This cover keeps fingers, cloth and dust off the lower half of a trial leg's knee; ten are needed a year, and it carries no body weight. From the lower axle (x rearward, y outward, z up) it encloses a core of 22.4 mm radius, 38.4 across its flats, which becomes a 40 mm neck below z = −30.5 with M3 side threads at −54, then a clamp of 22.4 radius from −58 to −68, whose lugs point 50° outward from the rear, with their screw's head reaching 13 mm to one side. The 10 mm axle ends at y = ±25, its outer 5.6 mm flattened to 8; a link of 20 radius leans 37° forward; a cover 35 mm away has matching teeth (module 3.5, ten per circle); a buffer 17 wide sits behind the neck from −31 to −49; and a 5 mm handle, pivoting at x = 3.5, y = 7.8, moves from −42.5 to −28 and parks 30° rearward at −41.

Teeth, slots and an inside that follows the core would need several set-ups or a costly mould. Printing in PA12 makes them in one piece, and the cover only has to be tough.

The outside is 25 mm in radius, which leaves 2.4 mm of wall round the core with 0.2 mm of play. Beside the axle the wall is 5.6 mm, the full length of the axle's flats, so the keyed hole can hold them. Four teeth with 1 mm backlash cover the joint and never drive.

The front is hollowed 0.6 mm clear of the leaning link. Notches at the rear, 20 mm wide for the buffer and 27 mm for the lugs and their screw, leave the buffer bare and let the lugs stand out. The handle's slot is 5.4 mm wide and L-shaped: up to lock, and down, across and into a notch to park.

Two inner bosses reach in to the 40 mm neck, so the countersunk M3 screws pull on solid plastic and don't bend the thin wall.

The part in CadQuery (millimetres):

```python
"""Lower shell."""

from math import acos, cos, degrees, pi, radians, sin, tan
import cadquery as cq

MODULE, TEETH, PRESSURE_ANGLE = 3.5, 10, 25  # stub involute teeth with fully rounded roots
CENTRES = MODULE * TEETH
TIP_R, TOOTH_STEP = CENTRES / 2 + 0.8 * MODULE, 360 / TEETH
SHELL_BACKLASH = 1
LINK_LEAN = 37  # the link leans forward by this at the stop
LOWER_FIRST_TOOTH = 18
SHELL_TEETH = 4
SHELL_R, SHELL_PLAY, LINK_PLAY = 25, 0.2, 0.6
LIP_OUT, LIP_SHIFT, LIP_H = 1, 3, 3  # low bead along the front rims
SLEEVE_Z, SLEEVE_TOP, SLEEVE_EDGE = -68, -20.5, 0.8  # the lower shell's mouth, and the top of its rear wall
LOWER_BACK = [(0, -56), (10, -37), (14.5, -27), (18, -11)]
LOWER_RIM = [(-27, -1.5), (-18.5, 7.5)]
AXLE_D = 10
AXLE_FLATS = 8
LINK_R = 20
SHELL_SCREW_L = 10
SLEEVE_SCREW_Z = -54
CORE_R = 22.4
CORE_W = 38.4
PYLON_TOP = -58
BUFFER_NOTCH_W = 20
BUFFER_NOTCH_Z = -56
ROD_AT = (3.5, 7.8)
ROD_PARKED_Z = -26
ROD_TRAVEL = 10.5
ROD_TAKE_UP = 2.5
HANDLE_BELOW = 15
HANDLE_TURN = 30
PARK_NOTCH = 1.5
SLOT_W = 5.4
HANDLE_NECK_D = 5
PYLON_D = 40
PINCH_ANGLE = 130
LUG_FILLET = 2.2
LUG_NOTCH_W = 27
SCREW_SINK = 0.2
SLIP = 0.2
M3_CLEAR = 3.4
M3_HEAD = 6.72

HANDLE_Z = ROD_PARKED_Z - HANDLE_BELOW


def polar(r, angle, about=(0, 0)):
    return (about[0] + r * cos(radians(angle)), about[1] + r * sin(radians(angle)))


def d_section(r, back, z=0):
    """Round in front and square behind."""
    return (
        cq.Workplane("XY", origin=(0, 0, z))
        .moveTo(0, r)
        .threePointArc((-r, 0), (0, -r))
        .lineTo(back, -r)
        .lineTo(back, r)
        .close()
    )


def roll(r):
    return tan(acos(BASE_R / r)) - acos(BASE_R / r)


def half_tooth(r):
    """Half the angle that a tooth takes up at a radius."""
    return degrees(pi / 2 / TEETH - SHELL_BACKLASH / 2 / CENTRES + roll(CENTRES / 2) - roll(r))


def root(angle, turn):
    """A point on the round root of the gap at an angle; a turn of 180 gives its bottom."""
    return polar(BASE_R * tan(radians(GAP)), angle + turn, polar(BASE_R / cos(radians(GAP)), angle))


BASE_R = CENTRES / 2 * cos(radians(PRESSURE_ANGLE))
MID_R = (BASE_R + TIP_R) / 2
GAP = TOOTH_STEP / 2 - half_tooth(BASE_R)

# side view: up the back, over the teeth, and down the front
side = cq.Workplane("XZ").polyline(
    [(0, SLEEVE_Z), *LOWER_BACK, polar(TIP_R, LOWER_FIRST_TOOTH - half_tooth(TIP_R))]
)
for k in range(SHELL_TEETH):
    angle = LOWER_FIRST_TOOTH + k * TOOTH_STEP
    if k > 0:
        side = side.threePointArc(
            root(angle - TOOTH_STEP / 2, 180), polar(BASE_R, angle - half_tooth(BASE_R))
        ).threePointArc(
            polar(MID_R, angle - half_tooth(MID_R)), polar(TIP_R, angle - half_tooth(TIP_R))
        )
    side = side.lineTo(*polar(TIP_R, angle + half_tooth(TIP_R))).threePointArc(
        polar(MID_R, angle + half_tooth(MID_R)), polar(BASE_R, angle + half_tooth(BASE_R))
    )
last_gap = LOWER_FIRST_TOOTH + (SHELL_TEETH - 0.5) * TOOTH_STEP
side = (
    side.threePointArc(root(last_gap, 180 + (90 - GAP) / 2), root(last_gap, 180))
    .lineTo(*LOWER_RIM[1])
    .lineTo(*LOWER_RIM[0])
    .lineTo(LOWER_RIM[0][0], SLEEVE_Z)
    .close()
    .extrude(2 * SHELL_R, both=True)
)

sleeve = cq.Workplane("XY", origin=(0, 0, SLEEVE_Z)).circle(SHELL_R).extrude(SLEEVE_TOP - SLEEVE_Z)
shell = (
    d_section(SHELL_R, SHELL_R)
    .extrude(-SLEEVE_Z, both=True)
    .intersect(side)
    .union(sleeve)
    .faces("<Z")
    .edges()
    .chamfer(SLEEVE_EDGE)
)

# the bead that runs out along the front rim
band = (
    cq.Workplane("XZ")
    .polyline([*LOWER_RIM, *[(x, z - LIP_H) for x, z in LOWER_RIM[::-1]]])
    .close()
    .extrude(SHELL_R, both=True)
)
bead = (
    cq.Workplane("XY", origin=(-LIP_SHIFT, 0, 0))
    .circle(SHELL_R + LIP_OUT - LIP_SHIFT)
    .extrude(SHELL_R, both=True)
    .intersect(band)
)
shell = shell.union(bead)

# room for the link as it leans forward
kneecap = (
    cq.Workplane("XY")
    .circle(LINK_R + LINK_PLAY)
    .extrude(CENTRES)
    .rotate((0, 0, 0), (0, 1, 0), -LINK_LEAN)
    .intersect(cq.Workplane("XY").box(8 * SHELL_R, CORE_W, 8 * SHELL_R))
)
shell = shell.cut(kneecap)

# room for the core: round, with a flat on each side, and open to the rear above the sleeve
core_r = CORE_R + SHELL_PLAY
flats = cq.Workplane("XY").box(8 * CORE_R, CORE_W + 2 * SHELL_PLAY, 8 * CORE_R)
core = cq.Workplane("XY").circle(core_r).extrude(-SLEEVE_Z, both=True).intersect(flats)
opening = d_section(core_r, 2 * SHELL_R, SLEEVE_TOP).extrude(2 * SHELL_R).intersect(flats)
neck = cq.Workplane("XY", origin=(0, 0, -AXLE_D)).circle(core_r).extrude(SLEEVE_Z)
shell = shell.cut(core).cut(opening).cut(neck)

# bosses on the core's neck
bosses = (
    cq.Workplane("XZ", origin=(0, -PYLON_D / 2, SLEEVE_SCREW_Z))
    .circle(SLEEVE_SCREW_Z - PYLON_TOP - SHELL_PLAY)
    .extrude(SHELL_R - SCREW_SINK - 1 - PYLON_D / 2)
    .mirror("XZ", union=True)
)
shell = shell.union(bosses)

# notches for the buffer and for the clamp's lugs
buffer_notch = (
    cq.Workplane("YZ", origin=(0, 0, SLEEVE_TOP))
    .slot2D(2 * (SLEEVE_TOP - BUFFER_NOTCH_Z), BUFFER_NOTCH_W, 90)
    .extrude(2 * SHELL_R)
)
lug_notch = (
    cq.Workplane(cq.Plane((0, 0, SLEEVE_Z), (0, 0, 1), (*polar(1, 180 - PINCH_ANGLE), 0)))
    .placeSketch(
        cq.Sketch()
        .rect(2 * (PYLON_TOP - SLEEVE_Z + SHELL_PLAY), LUG_NOTCH_W)
        .vertices()
        .fillet(LUG_FILLET)
    )
    .extrude(2 * SHELL_R)
)
shell = shell.cut(buffer_notch).cut(lug_notch)

# holes for the axle: round on the inner side, with two flats on the outer
round_hole = cq.Workplane("XZ").circle((AXLE_D + SLIP) / 2).extrude(SHELL_R)
keyed_hole = (
    cq.Workplane("XZ")
    .circle(AXLE_D / 2 + SLIP)
    .extrude(-SHELL_R)
    .intersect(cq.Workplane("XY").box(2 * AXLE_D, 4 * SHELL_R, AXLE_FLATS + SLIP))
)
shell = shell.cut(round_hole).cut(keyed_hole)

# the handle's slot: up to lock; down, sideways and into a notch to park
low, sag = HANDLE_Z - PARK_NOTCH, (SLOT_W - HANDLE_NECK_D) / 2
for turn, top in ((0, HANDLE_Z + ROD_TRAVEL + ROD_TAKE_UP), (HANDLE_TURN, HANDLE_Z - sag)):
    slot = (
        cq.Workplane(cq.Plane((*ROD_AT, (low + top) / 2), (0, 0, 1), (*polar(1, 90 - turn), 0)))
        .slot2D(top - low + SLOT_W, SLOT_W)
        .extrude(SHELL_R)
    )
    shell = shell.cut(slot)
sweep = (
    cq.Workplane("XY", origin=(*ROD_AT, low))
    .polyline([(0, 0), polar(2 * SHELL_R, 90 - HANDLE_TURN), (0, 2 * SHELL_R)])
    .close()
    .extrude(SLOT_W / 2, both=True)
)
shell = shell.cut(sweep)

# countersunk clearance holes for M3
head_y = SHELL_R - SCREW_SINK
screws = (
    cq.Workplane("YZ", origin=(0, 0, SLEEVE_SCREW_Z))
    .polyline(
        [
            (head_y - SHELL_SCREW_L, 0),
            (head_y - SHELL_SCREW_L, M3_CLEAR / 2),
            (head_y - (M3_HEAD - M3_CLEAR) / 2, M3_CLEAR / 2),
            (head_y, M3_HEAD / 2),
            (SHELL_R + 1, M3_HEAD / 2),
            (SHELL_R + 1, 0),
        ]
    )
    .close()
    .revolve(360, (0, 0), (1, 0))
    .mirror("XZ", union=True)
)
shell = shell.cut(screws)

result = shell
```
